For the harness of a worn tool-carrying frame: the cushion under the right shoulder strap.

- Datum: the middle of the waist frame. Sizes are outward, back (or ahead) and up.
- A 2 mm cloth shell lies over the pad, 67 mm wide and 34 mm at its front tip. Its outer face passes through 92 / 117 back / 440 on the back, 126 / 20 back / 537 on top, 128 / 66 ahead / 507, and 131 / 108 ahead / 431 on the chest.
- It starts at 60 / 117 back / 335 and ends at 154 / 127 ahead / 320.
- The shell carries 25 mm webbing, which pulls with about 40 N, half the frame's weight when the legs are unloaded.
- The shell's edges are stiff and must not touch the neck.
- Worn all day over work clothes, with sweat. 100 a year.

Forty newtons is little, but on 25 mm webbing it would cut in over a day. The pad spreads it: 75 mm wide over about 100 mm of shoulder, that is 40 / 7,500 = 0.005 MPa.

I make it from 8 mm foam, cut flat on the laser and then shaped over a form. It follows the shell from the back, over the top and down the chest, and is glued to it.

The pad stands out 4 mm beyond the shell on each side, so the soft edge meets the neck before the stiff one does. Towards the front it narrows to 42 mm at the tip, where only the webbing goes on, and the arm can swing forward past it. The tip's corners are rounded by 16 mm and those at the back by 8 mm.

The part in CadQuery (millimetres):

```python
"""Right shoulder pad."""

import math
import cadquery as cq

X, Y, Z = cq.Vector(1, 0, 0), cq.Vector(0, 1, 0), cq.Vector(0, 0, 1)
PAD_T = 8
SHELL_T = 2
BELT_BACK = 117
CHEST_Z = 441
SHOULDER_W = 75
SHOULDER_TIP_W = 42
SHOULDER = (((92, BELT_BACK, 440), (0, 1, 0), 0), ((126, 20, 537), (0.2, 0, 1), 75), ((128, -66, 507), (0.1, -0.68, 0.73), 70), ((131, -108, CHEST_Z - 10), (0, -1, 0.17), 45))
SHOULDER_ROOT, SHOULDER_TIP = (60, BELT_BACK, 335), (154, -127, 320)


class Bend:
    def __init__(self, start, across, angle, radius, allowance, before):
        self.start, self.across, self.angle = start, across, angle
        self.radius, self.allowance, self.before = radius, allowance, before


def position(location):
    return cq.Vector(*location.toTuple()[0])


def local(frame, point):
    return position(frame.inverse * cq.Location(point))


def flat(frame, point):
    """Where a point over a face lies in the blank."""
    spot = local(frame, cq.Vector(*point))
    return cq.Vector(spot.x, spot.y, 0)


def bent(bend, share=1):
    """The frame of the blank after a bend, or after a share of it."""
    centre = bend.start - Z * bend.radius
    turn = cq.Location((0, 0, 0), Z.cross(bend.across).toTuple(), bend.angle * share)
    return bend.before * cq.Location(centre) * turn * cq.Location(centre * -1 - bend.across * (bend.allowance * share))


def over_shoulder(thickness, lift):
    """The bends from the back to the chest, and their middle line in the blank."""
    back = cq.Vector(*SHOULDER[0][0]) + Y * lift
    frame = cq.Location(cq.Plane(origin=back.toTuple(), xDir=(0, 0, 1), normal=(0, 1, 0)))
    line, bends, spot = [flat(frame, SHOULDER_ROOT), flat(frame, SHOULDER[0][0])], [], cq.Vector(0, 0, 0)
    for point, normal, radius in SHOULDER[1:]:
        normal = cq.Vector(*normal).normalized()
        target = local(frame, cq.Vector(*point) + normal * lift)
        normal = local(frame, position(frame) + normal)
        across = cq.Vector(normal.x, normal.y, 0).normalized()
        angle = math.atan2(normal.dot(across), normal.z)
        inside = radius + lift
        setback = inside * math.tan(angle / 2)
        run = (target - spot).dot(normal) / X.dot(normal) - setback / across.dot(X)
        start, allowance = spot + X * run, angle * (inside + thickness / 2)
        bends.append(Bend(start, across, math.degrees(angle), inside, allowance, frame))
        frame, spot = bent(bends[-1]), start + X * (allowance / across.dot(X))
        line.append(flat(frame, point))
    return bends, [*line, flat(frame, SHOULDER_TIP)]


def ribbon(line, widths, corners, thickness):
    """A blank along a line, with a width and a corner radius at each of its points."""
    sides = [Z.cross(line[min(k + 1, len(line) - 1)] - line[max(k - 1, 0)]).normalized() * (width / 2) for k, width in enumerate(widths)]
    right = [point - side for point, side in zip(line, sides)]
    left = [point + side for point, side in zip(line, sides)]
    outline = [(p.x, p.y) for p in right + left[::-1]]
    blank = cq.Workplane("XY").polyline(outline).close().extrude(thickness)
    for a, b, radius in zip(right, left, corners):
        if radius:
            near = [cq.selectors.NearestToPointSelector((p.x, p.y, thickness / 2)) for p in (a, b)]
            blank = blank.edges(near[0] + near[1]).fillet(radius)
    return blank


def between(bend, near, far):
    """A block over the blank, from near to far past the start of a bend."""
    origin = bend.start + bend.across * near
    plane = cq.Plane(origin=origin.toTuple(), xDir=bend.across.toTuple(), normal=(0, 0, 1))
    return cq.Workplane(plane).box(far - near, 800, 4 * PAD_T, centered=(False, True, True))


def zone(bend, blank, thickness):
    """The part of the blank that lies in a bend, rolled round its axis."""
    along = Z.cross(bend.across)
    corners = [v.Center() - bend.start for v in blank.vertices().vals()]
    ends = [sorted(c.dot(along) for c in corners if abs(c.dot(bend.across) - s) < 1e-4) for s in (0, bend.allowance)]

    def section(share):
        frame, middle = bent(bend, share), bend.start + bend.across * (bend.allowance * share)
        a, b = (middle + along * (ends[0][k] + (ends[1][k] - ends[0][k]) * share) for k in (0, -1))
        points = [a, b, b + Z * thickness, a + Z * thickness]
        return cq.Wire.makePolygon([position(frame * cq.Location(p)) for p in points], close=True)

    steps = max(4, round(bend.angle / 15))
    return cq.Solid.makeLoft([section(k / steps) for k in range(steps + 1)])


def formed(bends, blank, thickness):
    pieces = []
    for bend in bends:
        pieces.append(blank.cut(between(bend, 0, 2000)).val().moved(bend.before))
        pieces.append(zone(bend, blank.intersect(between(bend, 0, bend.allowance)), thickness))
        blank = blank.intersect(between(bend, bend.allowance, 2000))
    pieces.append(blank.val().moved(bent(bends[-1])))
    return cq.Workplane(obj=pieces[0].fuse(*pieces[1:], tol=1e-4).clean())


def make_left_shoulder_pad():
    bends, line = over_shoulder(PAD_T, -SHELL_T - PAD_T)
    line = [*line[:-1], (line[-2] + line[-1]) * 0.5, line[-1]]
    widths = [SHOULDER_W] * (len(line) - 2) + [SHOULDER_W - 8, SHOULDER_TIP_W]
    corners = [8] + [0] * (len(line) - 3) + [150, 16]
    return formed(bends, ribbon(line, widths, corners, PAD_T), PAD_T)


def make_right_shoulder_pad():
    return make_left_shoulder_pad().mirror("YZ")


result = make_right_shoulder_pad()
```
